This is the middle layer of a small servo's housing. It surrounds the motor and must carry its heat to the air: 13 W for 1.5 s, then 1.3 W. Datum: centre of its underside, x towards the lead, z up.

- Moulded covers, 36 × 15 mm, clamp it at z = 0 and 10.7, each on a film of non-setting sealant. Four 1.6 mm screws pass at (±16, ±5.5).
- Both covers locate by 0.8 mm high tongues: one 6.7 wide with its outer face at x = −16.75, and two quarter rounds of radius 1.75 about (12.4, ±4.1).
- Motor: 12 mm diameter, upright at x = −9, through the full height, held by the upper cover.
- Sensor: hangs within x −0.7 to 13.5, y ±5.45.
- Circuit board: 12.7 wide from x = −2.1 to 12.2, then 7.8 wide to x = 14, pressed up from below, top face at z = 0.5.
- The lead's boot hooks behind the end wall at x = 16.7, 4.2 wide.
- Used in rain; 50,000 a year.

Heat decides the material: 6061-T6 aluminium, milled from bar and anodised against rain. The outline is 35.8 × 14.8 mm, 0.1 inside the mouldings all round, so the metal edge doesn't stand proud of them.

The motor gets a round cradle of 12.2 mm bore. The upper cover already holds the motor, so the cradle mustn't fight it for position; paste fills the 0.1 mm gap. A 0.3 mm countersink at the top leads the can in.

One opening beside the cradle and a bay for the sensor run right through, so both can be milled straight down. Their 1.8 mm corners admit a cutter of up to 3.6 mm and match the tongues with 0.05 mm play. Side walls are 1.3 mm at the motor and 1.5 at the bay; end walls are 1.1.

A rebate 0.5 mm deep in the underside beds the board on a ledge 0.55 mm wide along each side.

The model, in FreeCAD:

```python
"""Middle case. The origin lies 3.5 mm below the centre of its underside, so z here is 3.5 more than in the brief."""

import math

import FreeCAD as App
import Part
from FreeCAD import Vector

LENGTH, WIDTH, CORNER_R = 36, 15, 1
BAND_Z0 = 3.5
BAND_Z1 = 14.2
BAND_INSET = 0.1  # the metal band stands back from the mouldings
SCREW_X, SCREW_Y, SCREW_HOLE = 16, 5.5, 1.9
SCREWS = [(i * SCREW_X, j * SCREW_Y) for i in (1, -1) for j in (1, -1)]
# module and teeth of each gear
MOTOR_PINION, FIRST_WHEEL = (0.3, 8), (0.3, 36)
THIRD_PINION, OUTPUT_WHEEL = (0.4, 13), (0.4, 31)


def centres(pinion, wheel):
    return pinion[0] * (pinion[1] + wheel[1]) / 2


OUTPUT_X = 6.4
MIDDLE_X = OUTPUT_X - centres(THIRD_PINION, OUTPUT_WHEEL)  # a gear axis between motor and output
MOTOR_X = MIDDLE_X - centres(MOTOR_PINION, FIRST_WHEEL)
LEAD_IN = 0.15
MOTOR_D = 12
CRADLE_D, CRADLE_WALL = 12.2, 1  # the upper cover holds the motor; heat paste fills the play in the cradle
BAY_X, BAY_Y, NICHE_X, NICHE_Y, BAY_R = 14.2, 5.9, 16.8, 3.4, 1.8
BOARD_X0 = -2.1
BOARD_Y = 6.35
BOARD_R = 1.5
BOARD_PLAY = 0.1
REBATE = 0.5
TAIL_X = BAY_X - BAY_R - 2 * BOARD_PLAY


def arc(x, y, radius, start, end):
    """Start, middle and end point of an arc about (x, y), its angles in degrees."""
    angles = [math.radians(a) for a in (start, (start + end) / 2, end)]
    return [Vector(x + radius * math.cos(a), y + radius * math.sin(a), 0) for a in angles]


def joined(arcs):
    """The face bounded by those arcs, in order, and the straight lines between them."""
    edges = []
    last = arcs[-1][2]
    for points in arcs:
        if last.distanceToPoint(points[0]) > 1e-6:
            edges.append(Part.LineSegment(last, points[0]).toShape())
        edges.append(Part.Arc(*points).toShape())
        last = points[2]
    return Part.Face(Part.Wire(edges))


def rounded_rectangle(x, length, width, radius):
    """A rectangle with round corners, centred on (x, 0)."""
    dx, dy = length / 2 - radius, width / 2 - radius
    return joined([
        arc(x + dx, dy, radius, 0, 90),
        arc(x - dx, dy, radius, 90, 180),
        arc(x - dx, -dy, radius, 180, 270),
        arc(x + dx, -dy, radius, 270, 360),
    ])


def prism(outline, z, to):
    """A prism of that outline from z to another level."""
    return outline.translated(Vector(0, 0, z)).extrude(Vector(0, 0, to - z))


def drafted(outline, z, to):
    """A prism whose sides lean in by 45 degrees from that outline at z up to another level; it goes on below z."""
    size = to - z
    solid = prism(outline, z - size, to)
    rim = [e for e in solid.Edges if e.CenterOfMass.z > to - 0.001]
    return solid.makeChamfer(size, rim)


def case_outline(inset=0.0, radius=CORNER_R):
    return rounded_rectangle(0, LENGTH - 2 * inset, WIDTH - 2 * inset, radius)


def lead_in(z, d, at, way, size=2 * LEAD_IN):
    """Countersink for the mouth of a hole of that diameter; way is 1 where the hole runs upward."""
    return Part.makeCone(d / 2 + size, d / 2, size, Vector(*at, z), Vector(0, 0, way))


def bay_outline():
    """The middle case's room for board and potentiometer."""
    cradle_r = MOTOR_D / 2 + CRADLE_WALL
    inward_r = 0.6
    # the corner between the cradle and the long side is rounded about (x, y)
    y = BAY_Y - BAY_R
    x = MOTOR_X + math.sqrt((cradle_r + BAY_R) ** 2 - y ** 2)
    angle = math.degrees(math.atan2(y, x - MOTOR_X))
    upper = [
        arc(x, y, BAY_R, 180 + angle, 90),
        arc(BAY_X - BAY_R, y, BAY_R, 90, 0),
        arc(BAY_X + inward_r, NICHE_Y + inward_r, inward_r, 180, 270),
        arc(NICHE_X - BAY_R, NICHE_Y - BAY_R, BAY_R, 90, 0),
    ]
    lower = [[Vector(p.x, -p.y, 0) for p in reversed(points)] for points in reversed(upper)]
    return joined([arc(MOTOR_X, 0, cradle_r, -angle, angle)] + upper + lower)


def niche_outline():
    """The opening beside the cradle, which takes a tongue at each end."""
    return rounded_rectangle((MOTOR_X - NICHE_X) / 2, NICHE_X + MOTOR_X, 2 * NICHE_Y, BAY_R)


def rebate_outline(more=0.0):
    """The board's bed in the underside of the middle case."""
    play = BOARD_PLAY + more
    return rounded_rectangle(
        (BOARD_X0 + TAIL_X) / 2, TAIL_X - BOARD_X0 + 2 * play, 2 * (BOARD_Y + play), BOARD_R + play
    )


height = BAND_Z1 - BAND_Z0
case = prism(case_outline(BAND_INSET), BAND_Z0, BAND_Z1)
case = case.cut(prism(bay_outline(), BAND_Z0, BAND_Z1))
case = case.cut(prism(niche_outline(), BAND_Z0, BAND_Z1))
case = case.cut(Part.makeCylinder(CRADLE_D / 2, height, Vector(MOTOR_X, 0, BAND_Z0)))
for at in SCREWS:
    case = case.cut(Part.makeCylinder(SCREW_HOLE / 2, height, Vector(*at, BAND_Z0)))
case = case.cut(lead_in(BAND_Z1, CRADLE_D, (MOTOR_X, 0), -1))
case = case.cut(prism(rebate_outline(), BAND_Z0, BAND_Z0 + REBATE))
case = case.cut(drafted(rebate_outline(LEAD_IN), BAND_Z0, BAND_Z0 + LEAD_IN))

result = case.removeSplitter()
Part.show(result)
```
